This part guides the steering post of a walk-behind lifter in its tail; 120 are needed a year. Heights count from the underside of the tail's lower plate. The two plates lie at 0 to 8 and 217 to 225 mm, each with a 70.5 mm hole. The post is 40 mm in diameter. A thrust bearing of 60 mm outside diameter has its top at 12, and above it a 50 mm spring, 36 mm long under a 2.5 mm seat washer, pushes up with 444 N. The fork's top lies at −17 and carries a 52 mm seal track, 16 mm high. A washer on the post has its underside at 241, and the tail must be able to rise 3 mm towards it. The bearing brings 3.5 kN upwards, and the tyres, 352 mm below the datum, push sideways with 1.7 kN. Grease must stay in and rain out.

All the seats must share one axis, and welding would pull them out of line. So I turn the part from S355 hollow bar and clamp it in. An 80 mm collar bears under the lower plate, and an M65 × 2 thread takes a ring nut above the upper one.

Two 44 mm seats take bushes 40 and 30 mm long, with their middles 140 mm apart. The sideways push puts about 6.9 kN on the lower bush: 6,900 / (40 × 40) = 4.3 N/mm². The bore steps down from below: 65 mm for the seal, 60.3 for the bearing, which must slide, and 51 for the spring. A 52 mm seat at the top holds the upper seal. The top ends at 238, which leaves the 3 mm of lift. The shank, thread and upper seats are cut in one chucking, and the lower seats with the tube held true on the shank. Zinc plating protects the outside.

CAD program (FreeCAD, mm):

```python
"""Head tube. From below: the lower seal, the cup in which the thrust bearing slides, the overload spring's pocket, two bushes and the upper seal.
The solid's z = 0 is the tube's lower end, 13 below the underside of the tail's lower plate; the heights among the constants count from the floor, 352 below that underside."""

import FreeCAD as App
import Part
from FreeCAD import Vector

LEAD = 1  # lead-in chamfer
RELIEF = 3
TAIL_LOW = 352
TAIL_TOP = 577
THRUST = (40, 60, 13)
FORK_TOP = 325
FORK_CAP_T = 10
TILLER_HUB_LOW = 595
STEER_DROP, THRUST_PLAY = 3, 0.3  # the tail's lift on the post; play of the bearing in its cup
TRIP_SPRING_D = 50
TRIP_FITTED = 36
TRIP_SEAT_T = 2.5
STEER_SEAT = 44
STEER_BUSHES = (40, 30)
LOWER_SEAL, UPPER_SEAL, SEAL_COLLAR, STOP_WASHER = (52, 65, 8), (40, 52, 7), 16, (31, 62, 2)  # the lower seal runs on a collar under the thrust bearing; the washer roofs the upper one
STEER_SHOULDER = TILLER_HUB_LOW - STOP_WASHER[2]
HEAD_TUBE_D, HEAD_TUBE_LOW, HEAD_TUBE_TOP = 70, 339, STEER_SHOULDER - STEER_DROP
HEAD_COLLAR = 80
HEAD_THREAD = 65
HEAD_PITCH = 2
THRUST_TOP = FORK_TOP + FORK_CAP_T + SEAL_COLLAR + THRUST[2]
TRIP_TOP = THRUST_TOP + TRIP_FITTED + TRIP_SEAT_T


def half_section(*corners):
    """Radii and heights of a round piece, to revolve about z."""
    points = [Vector(x, 0, z) for x, z in corners]
    return Part.Face(Part.makePolygon(points + points[:1]))


r, collar, crest, root = HEAD_TUBE_D / 2, HEAD_COLLAR / 2, HEAD_THREAD / 2, HEAD_THREAD / 2 - 0.75 * HEAD_PITCH
mouth, cup, pocket, seat, lip = LOWER_SEAL[1] / 2, (THRUST[1] + THRUST_PLAY) / 2, TRIP_SPRING_D / 2 + 0.5, STEER_SEAT / 2, UPPER_SEAL[1] / 2
shoulder, floor, roof, thread, high = (z - HEAD_TUBE_LOW for z in (TAIL_LOW, THRUST_TOP, TRIP_TOP, TAIL_TOP, HEAD_TUBE_TOP))
ledge, lower, upper, edge = high - UPPER_SEAL[2], roof + 4 + STEER_BUSHES[0], high - UPPER_SEAL[2] - 1 - STEER_BUSHES[1], LEAD / 2
outside = [(collar - LEAD, 0), (collar, LEAD), (collar, shoulder), (r, shoulder), (r, thread - RELIEF), (root, thread - RELIEF), (root, thread), (crest, thread), (crest, high - LEAD), (crest - LEAD, high)]
above = [(lip + edge, high), (lip, high - LEAD), (lip, ledge), (seat + edge, ledge), (seat, ledge - edge), (seat, upper), (seat - 1, upper - 1)]
below = [(seat - 1, lower + 1), (seat, lower), (seat, roof + edge), (seat + edge, roof), (pocket, roof), (pocket, floor + edge), (pocket + edge, floor), (cup, floor), (cup, LOWER_SEAL[2] + edge), (cup + edge, LOWER_SEAL[2]),
         (mouth, LOWER_SEAL[2]), (mouth, LEAD), (mouth + edge, 0)]
tube = half_section(*outside, *above, *below).revolve(Vector(0, 0, 0), Vector(0, 0, 1), 360)

result = tube
Part.show(result)
```
